This nut draws up the chain of a pipe vise. A crank turns it, and it pulls a Tr 18 x 4 right-handed screw with up to 10 kN, at 37 N m.

Its thrust face is the datum. It rests on a hardened ring, 30.4 mm bore and 44 mm outside. Below is a socket of 30 mm, with its floor 19 mm from the datum. A 6 mm pin lies across the socket, 10.5 mm below the datum and 14.3 mm off the axis; it has to keep the nut from lifting out while letting it turn.

The crank straddles the nut. Two 8.4 mm fingers point inward on one line, 7.5 mm above the datum, tips 16.5 mm from the axis. The crank's inner faces are 22.3 mm from the axis.

When slack, the screw's tip is only 1 mm above the datum. Conditions: grease, oil, grit. Quantity: 3,000 a year.

Since the slack screw barely reaches the datum, the thread must extend well down into the socket. The neck is therefore 18 mm long, 1 mm short of the floor, and 29.8 mm across to guide the nut. The screw then keeps 19 mm of length inside.

The head is 44 mm, just inside the crank's faces, and 15 mm high, which centres the fingers. Their holes are 9.5 mm wide and 8 mm deep, loose enough for the crank to swing. The thrust face stops at 38 mm: a smaller friction radius wastes less of the hand's effort.

A groove round the neck, 6.8 mm wide and 4 mm deep, clears the pin by 0.4 mm. It leaves only 1.65 mm of wall over the thread's root, the nut's thinnest place, so I would test it at full torque.

C45 steel, turned and threaded from bar, cross drilled and zinc plated, does this greased and costs less than bronze.

The model, in FreeCAD:

```python
"""Swivel nut."""

import math
import FreeCAD as App
import Part
from FreeCAD import Vector

LEAD = 4
THREAD_ANGLE = 30
NUT_BORE = 14
NUT_ROOT = 18.5
NUT_GROOVE = 1.4
SHOULDER = 14
NUT_TURNS = 10
NUT_CHAMFER = 2.3
NUT_D, NUT_H, FINGER_HOLE, FINGER_DEPTH = 44, 15, 9.5, 8
NECK_D, NECK_L, NECK_GROOVE_R, THRUST_D = 29.8, 18, 3.4, 38  # the head bears on the ring inside THRUST_D
RING_T = 2
LOCK_AT, LOCK_OFF = 10.5, 14.3  # the 6 mm pin lies along the neck's groove: under the nut's head, and off its axis
CRANK_TURN = 30
ARM_L = 83
PIN_AT = 26
NUT_AT = ARM_L + RING_T
SCREW_START = SHOULDER + LEAD  # where each thread groove starts, so that the two mesh as drawn
NUT_START = (PIN_AT + SCREW_START - NUT_AT + NECK_L + LEAD * (0.5 - CRANK_TURN / 360)) % LEAD - NECK_L - LEAD


def thread_groove(root, crest, width, start, turns):
    """The turns of a right-handed trapezoidal groove; the first starts on +x at z = start."""
    beyond = crest + math.copysign(0.3, crest - root)
    mouth = width / 2 + abs(beyond - root) * math.tan(math.radians(THREAD_ANGLE / 2))
    helix = Part.makeLongHelix(LEAD, turns * LEAD, root, 0)
    profile = Part.makePolygon([
        Vector(root, 0, -width / 2),
        Vector(beyond, 0, -mouth),
        Vector(beyond, 0, mouth),
        Vector(root, 0, width / 2),
        Vector(root, 0, -width / 2),
    ])
    return helix.makePipeShell([profile], True, True).translated(Vector(0, 0, start))


bore, neck, head = NUT_BORE / 2, NECK_D / 2, NUT_D / 2
below = Part.makePolygon([
    Vector(bore, 0, NUT_CHAMFER - NECK_L),
    Vector(bore + NUT_CHAMFER, 0, -NECK_L),
    Vector(neck - 1, 0, -NECK_L),
    Vector(neck, 0, 1 - NECK_L),
    Vector(neck, 0, -LOCK_AT - NECK_GROOVE_R),
    Vector(LOCK_OFF, 0, -LOCK_AT - NECK_GROOVE_R),
])
groove = Part.Arc(
    Vector(LOCK_OFF, 0, -LOCK_AT - NECK_GROOVE_R),
    Vector(LOCK_OFF - NECK_GROOVE_R, 0, -LOCK_AT),
    Vector(LOCK_OFF, 0, -LOCK_AT + NECK_GROOVE_R),
).toShape()
above = Part.makePolygon([
    Vector(LOCK_OFF, 0, -LOCK_AT + NECK_GROOVE_R),
    Vector(neck, 0, -LOCK_AT + NECK_GROOVE_R),
    Vector(neck, 0, 0),
    Vector(THRUST_D / 2, 0, 0),
    Vector(head, 0, 0.5),
    Vector(head, 0, NUT_H - 1),
    Vector(head - 1, 0, NUT_H),
    Vector(bore + NUT_CHAMFER, 0, NUT_H),
    Vector(bore, 0, NUT_H - NUT_CHAMFER),
    Vector(bore, 0, NUT_CHAMFER - NECK_L),
])
section = Part.Face(Part.Wire(below.Edges + [groove] + above.Edges))
nut = section.revolve(Vector(0, 0, 0), Vector(0, 0, 1), 360)
nut = nut.rotated(Vector(0, 0, 0), Vector(0, 0, 1), 180)  # the seam lies on -x, clear of the joints between turns
nut = nut.cut(thread_groove(NUT_ROOT / 2, bore, NUT_GROOVE, NUT_START, NUT_TURNS))
for side in (1, -1):
    nut = nut.cut(
        Part.makeCylinder(FINGER_HOLE / 2, FINGER_DEPTH, Vector(0, side * head, NUT_H / 2), Vector(0, -side, 0))
    )

result = nut
Part.show(result)
```
